Datum: centre of a steel box's floor, y to the rear (mm).

- Insulates the underside of a 190 °C heater mat, 17 above the floor. Two identical layers fill the space. Loss at most 10 W with 100 K across.
- The box is 184.5 x 128 inside.
- Under the mat hang a sensor at (0, -4) and a cut-out at (0, 30). The cut-out is 15 deep, its bracket 31 long in y, and its terminals reach x ±15, with connectors beyond.
- Leads leave through the rear wall: the heater's at x 71, the sensor's at x -71. They must stay apart.
- Nuts and screw ends stand on the floor at (±71, -48), (±71, 34), (60, 54) and (74, 54).
- 3,000 a year.

Glass-fibre felt bears the 190 °C and gives under pressure, so it also takes up tolerance. Each pad is 10 mm thick; two make 20 mm, squeezed 15 % into 17 mm. At 0.04 W/mK over 0.0236 m² that passes 0.055 W/K, about 6 W at 100 K, and somewhat more where channels are cut.

The outline is 183.5 x 127 mm, 0.5 mm clear of the box all round. Two channels open at the rear edge. The right one widens into a 48 x 32 mm pocket for the cut-out and its connectors; the left one, 16 mm wide at its mouth, runs to the sensor. At least 12 mm of felt stays between them, which keeps mains and sensor leads apart.

The channels also clear the four rear fasteners, so only the front two need holes, 10 mm across. Both layers have the same cuts, and one die makes them.

CAD program (build123d, mm):

```python
"""Floor insulation. The heater's leads and the sensor's each have a channel of their own."""

from build123d import *

SHIELD_W = 184.5
SHIELD_D = 128
FLOOR_SCREWS = [(x, y) for x in (-71, 71) for y in (-48, 34)]
FLOOR_LAG_T = 10
LAG_X, LAG_Y, LAG_R, LAG_HOLE = SHIELD_W / 2 - 0.5, SHIELD_D / 2 - 0.5, 1.5, 10
MAINS_CHANNEL = [(80, LAG_Y), (80, 28), (24, 28), (24, 14), (-24, 14), (-24, 46), (54, 46), (54, LAG_Y)]
SENSOR_CHANNEL = [(-63, LAG_Y), (-63, 2), (6, 2), (6, -10), (-79, -10), (-79, LAG_Y)]
FLOOR_LAG = [(-LAG_X, -LAG_Y), (LAG_X, -LAG_Y), (LAG_X, LAG_Y), *MAINS_CHANNEL, *SENSOR_CHANNEL, (-LAG_X, LAG_Y)]
LAG_HOLES = [(x, y) for x, y in FLOOR_SCREWS if y < 0]
LOW = (Align.CENTER, Align.CENTER, Align.MIN)


def rod(d, start, end, spots=((0, 0),), mode=Mode.ADD):
    with Locations(*[(x, y, min(start, end)) for x, y in spots]):
        Cylinder(d / 2, abs(end - start), align=LOW, mode=mode)


with BuildPart() as pad:
    with BuildSketch() as outline:
        Polygon(*FLOOR_LAG, align=None)
        fillet(outline.vertices(), LAG_R)
    extrude(amount=FLOOR_LAG_T)
    rod(LAG_HOLE, 0, FLOOR_LAG_T, LAG_HOLES, Mode.SUBTRACT)

result = pad.part
```
